Two of these hold a 32 inch display between the legs of a robot's frame, one above the other. The datum is the middle of the display's back at the height of its M6 threads; x runs across, y rearward. Legs and display lean back 6°, so y falls by as much toward the rear.

The display has M6 threads at x ±100. The legs' inner faces stand at x ±221.5. Each has two M5 threads at y 34.5, 10 mm above and below the datum.

The worst load is on the lower one: 400 N downward from sample racks hooked on behind, taken at mid-span. Besides that, visitors push the display rearward with 200 N, shared by both. A technician must reach the M6 screws from behind with the robot assembled. It is partly visible from the back. Yearly need: 6,000.

Spanning 443 mm with 400 N in the middle gives 44 N m. A flat strip on edge would take that, but it would bow under the visitors' push, so I bend a channel: 2 mm S355, 56 mm high, with 18 mm lips. Its section modulus is about 2,700 mm³, which leaves 16 MPa. The lips point rearward. That keeps the front flat against the display and leaves the M6 screws open to a key from behind.

The lips fall 6° to the rear, so from plain ones a hook could slide off and drop 40 kg. Each lip therefore has two slots for the hooks to drop into, 20 mm long across and 5 mm wide, centred at x ±50 and y 11. With them in both lips, the rail fits either way up. The rail as a whole bears about 17 MPa beside them. Each hook hangs on the 4.5 mm strip behind its slot: 200 N in the middle of 20 mm, held at both ends, makes 500 N mm on 3 mm³, or about 170 MPa, half of what S355 stands.

Each end is bent back into a tab that lies along the leg, 43.5 mm deep, with two 6 mm holes for the M5 screws. The load is taken 34.5 mm ahead of them: 200 N × 34.5 mm over their 20 mm pitch adds 345 N to each, which an M5 takes easily.

The lips stop 14 mm short of the ends, so that lips and tabs fold without meeting. Laser cutting and bending need no tool of their own, and powder coat covers the visible side.

The part in CadQuery (millimetres):

```python
"""Display rail. A channel with a tab at each end: x across, y rearward from the display's back, z up."""

import cadquery as cq

SIDES = (1, -1)
ARCH_X = 247.5
ARCH_THICK = 26
PAD_SCREW_Y = 15.5
DISPLAY_DEEP = 42
DISPLAY_AHEAD = 61
VESA = (200, 400)  # VESA 200 x 400, M6
RAIL_THICK, RAIL_HIGH, RAIL_LIP, RAIL_SCREW_PITCH = 2, 56, 18, 20
SLOT_LONG, SLOT_WIDE, SLOT_X, SLOT_Y = 20, 5, 50, 11  # for the racks' hooks
CLEAR = {3: 3.4, 4: 4.5, 5: 5.5, 6: 6.6, 8: 9}


def folded(wide, deep, long, thick, radius):
    """A strip of sheet with both sides bent rearward, its bends along z."""
    middle = (True, False, True)
    inside = (
        cq.Workplane("XY")
        .box(wide - 2 * thick, deep, long, centered=middle)
        .edges("|Z and <Y")
        .fillet(radius)
        .translate((0, thick, 0))
    )
    return (
        cq.Workplane("XY")
        .box(wide, deep, long, centered=middle)
        .edges("|Z and <Y")
        .fillet(radius + thick)
        .cut(inside)
    )


RAIL_Y = DISPLAY_DEEP - DISPLAY_AHEAD

half, reach, t = ARCH_X - ARCH_THICK, PAD_SCREW_Y - RAIL_Y + 9, RAIL_THICK
tab = RAIL_HIGH / 2 - 3 * t

rail = folded(RAIL_HIGH, RAIL_LIP, 2 * (half - 14), t, t).rotate((0, 0, 0), (0, 1, 0), 90)
rail = rail.union(folded(2 * half, reach, 2 * tab, t, t))

display_holes = (
    cq.Workplane("XZ")
    .pushPoints([(side * VESA[0] / 2, 0) for side in SIDES])
    .circle((CLEAR[6] + 0.4) / 2)
    .extrude(3, both=True)
)
tab_holes = (
    cq.Workplane("YZ")
    .pushPoints([(PAD_SCREW_Y - RAIL_Y, way * RAIL_SCREW_PITCH / 2) for way in SIDES])
    .circle((CLEAR[5] + 0.5) / 2)
    .extrude(300, both=True)
)
# Slots through both lips: a hook drops in and can't slide off to the rear
slots = (
    cq.Workplane("XY")
    .pushPoints([(side * SLOT_X, SLOT_Y) for side in SIDES])
    .box(SLOT_LONG, SLOT_WIDE, 2 * RAIL_HIGH)
    .edges("|Z")
    .fillet(1)
)

result = rail.cut(display_holes).cut(tab_holes).cut(slots)
```
